Moving half of a folding arm joint on a quadcopter. It carries the outer arm and swings 132° about an upright pin.

Datum: arm's axis at the joint's face, x outward. The pin is 8 mm, at y 24. The fixed half has a slot there, 29.4 mm high, with its back wall at x −9; a 1.6 mm washer goes on each side of this piece. A tongue of the fixed half lies beyond y −6, outside radius 14.1, up to x 27.

A locking sleeve goes over both halves. It has an M35 × 1.5 thread, in use from x 32 to 52, and towards the joint a bore that widens by 3° a side, 37 mm across at x 15. An O-ring in it, 33 × 1.5 mm, drags at x 63.

The carbon tube, 30 mm outside and 27 inside, begins at x 34.5 and has 3 mm cross holes at x 55.5. Leads pass inside. The rotor lifts 147 N at x 384.5. Wet use; 1,200 a year.

Thread, cone and tube seat must run true to each other, so this is a turned part in 6061-T6 with an offset eye. I saw blanks from a keyhole-shaped extrusion, which already contains the eye, then turn the barrel and mill neck and eye.

The tube is bonded in a 30.1 mm seat, 33.5 mm long. Two M3 set screws key it and end flush inside, so nothing can cut the leads. Their holes are the weakest section: 147 N × 0.329 m / 950 mm³ gives 51 MPa, without counting the tube.

The neck is 28 mm outside with a 20 mm lead way. A funnel leads into it from the tube, and its edge at the joint is rounded. A pad beside the eye carries the sleeve's cone opposite the tongue, so the sleeve cannot cock. A flat on the eye meets the slot's back wall at 132° and stops the fold.

The part in FreeCAD (millimetres):

```python
"""Hinge lug."""

import math

import FreeCAD as App
import Part
from FreeCAD import Vector

FOLD = 132
TUBE_D = 30
TUBE_SEAT_D = TUBE_D + 0.1
PIN_Y, PIN_D = 24, 8
SLOT_BACK = 9
CABLE_BORE, CABLE_EDGE_R = 20, 2
NECK_D, NECK_L, LUG_H, LUG_R, LUG_L = 28, 30, 26, 8.7, 10
TONGUE_L = 27
LOCK_TAPER = 3
LOCK_D = 35
LOCK_END = 52
BARREL_D = 33
BARREL_END = 68
BARREL_SEAT, FUNNEL = 34.5, 3.4  # a cone leads from the tube's bore into the cable way
LUG_KEY_X = 55.5
SLEEVE_X = 15
SLEEVE_THREAD = (17.5, 38.5)

OUTWARD = Vector(1, 0, 0)


def polar(r, angle):
    return Vector(r * math.cos(math.radians(angle)), r * math.sin(math.radians(angle)), 0)


def turned(profile):
    """The solid of a (radius, x) profile."""
    points = [Vector(x, -r, 0) for r, x in profile]
    face = Part.Face(Part.makePolygon(points + points[:1]))
    return face.revolve(Vector(0, 0, 0), OUTWARD, 360)


def lock_r(x):
    """The radius of the cone on which the sleeve meets tongue and pad."""
    return LOCK_D / 2 + 0.06 + (SLEEVE_X + SLEEVE_THREAD[0] - x) * math.tan(math.radians(LOCK_TAPER))


def cable_mouth(part):
    """The edge of the cable way in the joint's face."""
    return [
        edge for edge in part.Edges
        if isinstance(edge.Curve, Part.Circle)
        and abs(edge.Curve.Radius - CABLE_BORE / 2) < 0.01
        and edge.Curve.Center.Length < 0.01
    ]


def lug_plan():
    """The eye, and the flat that meets the back of the fork's slot when the arm is folded."""
    pin = Vector(0, PIN_Y, 0)
    touch, along = polar(SLOT_BACK, 180 - FOLD), polar(1, 90 - FOLD)
    corner = touch + along * ((LUG_L - touch.x) / along.x)
    # the line from rim to touch leaves the eye a little way past rim
    rim = polar(LUG_R, 195 - FOLD)
    chord = touch - rim
    leave = rim - chord * (2 * rim.dot(chord) / chord.dot(chord))
    start, end = pin + leave, pin + Vector(0, -LUG_R, 0)
    eye = Part.Arc(start, pin + Vector(-LUG_R, 0, 0), end).toShape()
    flats = Part.makePolygon([end, Vector(0, 0, 0), Vector(LUG_L, 0, 0), pin + corner, pin + touch, start])
    return Part.Face(Part.Wire([eye] + flats.Edges))


BARREL = [
    (NECK_D / 2, NECK_L),
    (LOCK_D / 2 - 1, NECK_L),
    (LOCK_D / 2, NECK_L + 1),
    (LOCK_D / 2, LOCK_END - 1),
    (BARREL_D / 2, LOCK_END),
    (BARREL_D / 2, BARREL_END - 0.4),
    (BARREL_D / 2 - 0.4, BARREL_END),
]
BARREL_BORE = [
    (TUBE_SEAT_D / 2 + 0.4, BARREL_END),
    (TUBE_SEAT_D / 2, BARREL_END - 0.4),
    (TUBE_SEAT_D / 2, BARREL_SEAT),
    (CABLE_BORE / 2 + FUNNEL, BARREL_SEAT),
    (CABLE_BORE / 2, BARREL_SEAT - FUNNEL),
]


def make_hinge_lug():
    body = turned([(0, 0), (NECK_D / 2, 0), *BARREL, (0, BARREL_END)])
    bore = turned([(0, BARREL_END), *BARREL_BORE, (CABLE_BORE / 2, 0), (0, 0)])

    plan = lug_plan()
    plan.translate(Vector(0, 0, -LUG_H / 2))
    eye = plan.extrude(Vector(0, 0, LUG_H))

    pad = Part.makeCone(lock_r(LUG_L), lock_r(TONGUE_L), TONGUE_L - LUG_L, Vector(LUG_L, 0, 0), OUTWARD)
    pad = pad.common(Part.makeBox(TONGUE_L, PIN_Y, LUG_H, Vector(0, 0, -LUG_H / 2)))

    lug = body.multiFuse([eye, pad]).removeSplitter()
    lug = lug.cut(bore)
    lug = lug.cut(Part.makeCylinder(PIN_D / 2, 30, Vector(0, PIN_Y, -15))).removeSplitter()
    lug = lug.makeFillet(CABLE_EDGE_R, cable_mouth(lug))
    return lug.cut(Part.makeCylinder(3 / 2, 40, Vector(LUG_KEY_X, 0, -20)))


result = make_hinge_lug()
Part.show(result)
```
